A pool robot scrubs and drives on foam-covered rollers. This part is the core of one: it carries the foam and joins the driven wheel at one end to a hub at the other.

Datum: the hub's face; the wheel's face is at 146.8 mm.
- Hub spigot: 48.4 mm in diameter, 8 long, with four slots 4.9 mm wide.
- Wheel spigot: 52.4 mm in diameter, 8 long, with four slots 2.0 mm wide.
- Both have slots at 45° to two opposite barbs. These are 7 mm wide and 3 long, begin 8 mm from the face and stand 0.8 mm proud.
- Foam sleeve: from 10.8 to 129.8 mm, with a bore tapering from 52.6 to 56 mm, larger at the wheel. It must neither slip round nor creep onto the wheel.
- Torque up to 5 N m if the roller jams.
- Always wet.
- 80,000 a year.

The two spigots differ by 4 mm, and that suits a moulding. The bore tapers from 52.8 to 48.8 mm, about 0.8° a side, so one long core draws out at the wheel's end. The outside tapers with it from 57 to 53 mm and keeps the wall at 2.1 mm.

Four keys run the whole length inside, 1.4 mm wide at the wheel and 4.4 mm at the hub, and fit the slots. In a jam each takes 5 / (4 × 0.0255) = 49 N on about 11 mm², or 4.4 MPa, which ABS bears.

The keys' outer edge follows the wall's taper, from a radius of 27 mm at the wheel to 25.5 mm at the hub, where the outside is only at 26.5 mm. At 27 mm all along, they would break through there by 0.5 mm and, since they widen toward the hub, catch in a mould that draws along the axis.

Outside, 24 flutes a little over 1 mm high bite into the stretched foam and stop it from slipping round. A 66 mm flange keeps it off the wheel.

Two windows near each end, about 8 × 3.9 mm, catch the barbs, so the roller snaps together without screws or glue. They are formed by two slides, which 80,000 pieces a year pay for.

CAD program (CadQuery, mm):

```python
"""Roller tube. Flutes grip the foam; four keys inside drive the hub and are driven by the wheel.
z runs along the axis from hub to wheel; the hub's face is at z = 5.2."""

import cadquery as cq

TUBE_D, TUBE_X, TUBE_FLANGE_D, FLUTES = 57, (5.2, 152), 66, 24
WHEEL_SEAT = 52.8
HUB_SEAT = 48.8
SEAT_L = 8
KEYS = 4
CLIP_W = 7
CLIP_TIP = 3


def around(shape, count, first=0):
    """Copies of the shape, evenly spaced about z."""
    return (
        cq.Workplane("XY")
        .polarArray(0, first, 360, count)
        .eachpoint(lambda loc: shape.val().moved(loc))
    )


def clip_windows():
    """Where the barbs of wheel and hub catch in the tube."""
    levels = (TUBE_X[0] + SEAT_L + CLIP_TIP / 2 + 0.2, TUBE_X[1] - SEAT_L - CLIP_TIP / 2 - 0.2)
    return (
        cq.Workplane("XZ", origin=(0, TUBE_FLANGE_D / 2, 0))
        .pushPoints([(0, z) for z in levels])
        .rect(CLIP_W + 1.2, CLIP_TIP + 1.1)
        .extrude(TUBE_FLANGE_D / 2 - (HUB_SEAT / 2 - 2), taper=1)
    )


inner, outer = TUBE_X

# The keys' roots follow the wall's taper, so that they don't break through at the hub
key_hub, key_wheel = [
    [(r, -w), (root, -w), (root, w), (r, w)]
    for r, root, w in ((HUB_SEAT / 2 - 1.6, 25.5, 2.2), (WHEEL_SEAT / 2 - 1.6, 27, 0.7))
]
key = (
    cq.Workplane("XY", origin=(0, 0, inner))
    .polyline(key_hub).close()
    .workplane(offset=outer - inner)
    .polyline(key_wheel).close()
    .loft(ruled=True)
)

flute_hub, flute_wheel = [
    [(r - 2, -w - 1.8), (r + 1.1, -w), (r + 1.1, w), (r - 2, w + 1.8)]
    for r, w in ((TUBE_D / 2 - 2, 0.4), (TUBE_D / 2 + 0.1, 1.2))
]
flute = (
    cq.Workplane("XY", origin=(0, 0, inner))
    .polyline(flute_hub).close()
    .workplane(offset=outer - 2 - inner)
    .polyline(flute_wheel).close()
    .loft(ruled=True)
)

tube = (
    cq.Workplane("XZ")
    .polyline([
        (HUB_SEAT / 2 + 0.2, inner), (TUBE_D / 2 - 2, inner), (TUBE_D / 2, outer - 3), (TUBE_FLANGE_D / 2 - 0.6, outer - 3),
        (TUBE_FLANGE_D / 2, outer - 2.4), (TUBE_FLANGE_D / 2, outer),
        (WHEEL_SEAT / 2 + 0.5, outer), (WHEEL_SEAT / 2, outer - 0.5), (HUB_SEAT / 2, inner + 0.5),
    ])
    .close()
    .revolve(360, (0, 0), (0, 1))
    .union(around(flute, FLUTES))
    .union(around(key, KEYS, 45))
)

windows = clip_windows()
result = tube.cut(windows).cut(windows.mirror("XZ"))
```
